A belt pulley overhangs the front of a 5 mm steel plate. Its 17 mm shaft needs a housing for two 6203 bearings (17 x 40 x 12 mm), fitted from behind the plate.

- Plate: a 47.3 mm hole on the shaft's axis and three M4 threads on a 59 mm circle.
- Belt pull: up to 900 N, square to the shaft, 34 mm in front of the plate's front face.
- Speed: about 235 rpm.
- The front bearing's face should be level with the plate's front face, where the shaft has its shoulder.
- Behind, bolt heads that must stay reachable begin 71 mm from the plate's front face. A screw and washer on the shaft's end need 8 mm of that.
- To one side, a flat flange lies 42 mm from the axis.
- A worn unit is changed as a whole. 360 are needed a year.

The overhung pull decides the length. At 60 mm long, the housing puts the bearings 48 mm apart, and the front one carries 900 x 88 / 48 = 1,650 N. With the shaft's screw it ends 68 mm behind the plate's front, 3 mm before the bolt heads.

All surfaces are round, so it is turned from 6061. Each 40 mm seat is bored 12 mm deep from its own end with 0.01 mm of grip. The 37 mm bore between them leaves shoulders for the outer rings.

A 47 mm spigot centres the housing in the plate. Behind it, a 70 mm flange, 6 mm thick, takes three M4 screws and passes the side flange with 7 mm to spare. The pull tips the housing with 900 x 39 mm = 35 N m; the most loaded screw sees up to about 455 N. The body behind is 48 mm in diameter, a 4 mm wall round the rear bearing.

The part in CadQuery (millimetres):

```python
"""Bearing cartridge."""

import cadquery as cq

BRACKET_T = 5
SHAFT_D = 17
CARTRIDGE_L, CARTRIDGE_D, CARTRIDGE_FLANGE, CARTRIDGE_PILOT, CARTRIDGE_PCD = 60, 48, 70, 47, 59
SHAFT_BEARING = (SHAFT_D, 24.4, 40, 12)
HOUSING_GRIP = 0.01
CLEAR = {3: 3.4, 4: 4.5, 5: 5.5, 6: 6.6, 8: 9, 10: 11}


def turned(profile):
    """Revolves a profile of (diameter, z) about the z axis."""
    points = [(d / 2, z) for d, z in profile]
    return cq.Workplane("XZ").polyline(points).close().revolve(360, (0, 0), (0, 1))


CARTRIDGE = [(CARTRIDGE_PILOT - 1, 0), (CARTRIDGE_PILOT, -0.5), (CARTRIDGE_PILOT, -BRACKET_T), (CARTRIDGE_FLANGE, -BRACKET_T), (CARTRIDGE_FLANGE, -BRACKET_T - 6),
             (CARTRIDGE_D, -BRACKET_T - 6), (CARTRIDGE_D, 0.5 - CARTRIDGE_L), (CARTRIDGE_D - 1, -CARTRIDGE_L)]


def bearing_seats(bearing, z0, z1, deep):
    """The bore of a housing from z0 up to z1: a chamfered seat at each end, with a shoulder for the outer ring between."""
    d, shoulder = bearing[2] - HOUSING_GRIP, bearing[2] - 3
    return [(d + 0.6, z0), (d, z0 + 0.3), (d, z0 + deep), (shoulder, z0 + deep), (shoulder, z1 - deep), (d, z1 - deep), (d, z1 - 0.3), (d + 0.6, z1)]


screw_holes = (
    cq.Workplane("XY", origin=(0, 0, -BRACKET_T - 6))
    .polarArray(CARTRIDGE_PCD / 2, 90, 360, 3)
    .circle(CLEAR[4] / 2)
    .extrude(6)
)

result = turned(CARTRIDGE + bearing_seats(SHAFT_BEARING, -CARTRIDGE_L, 0, SHAFT_BEARING[3])).cut(screw_holes)
```
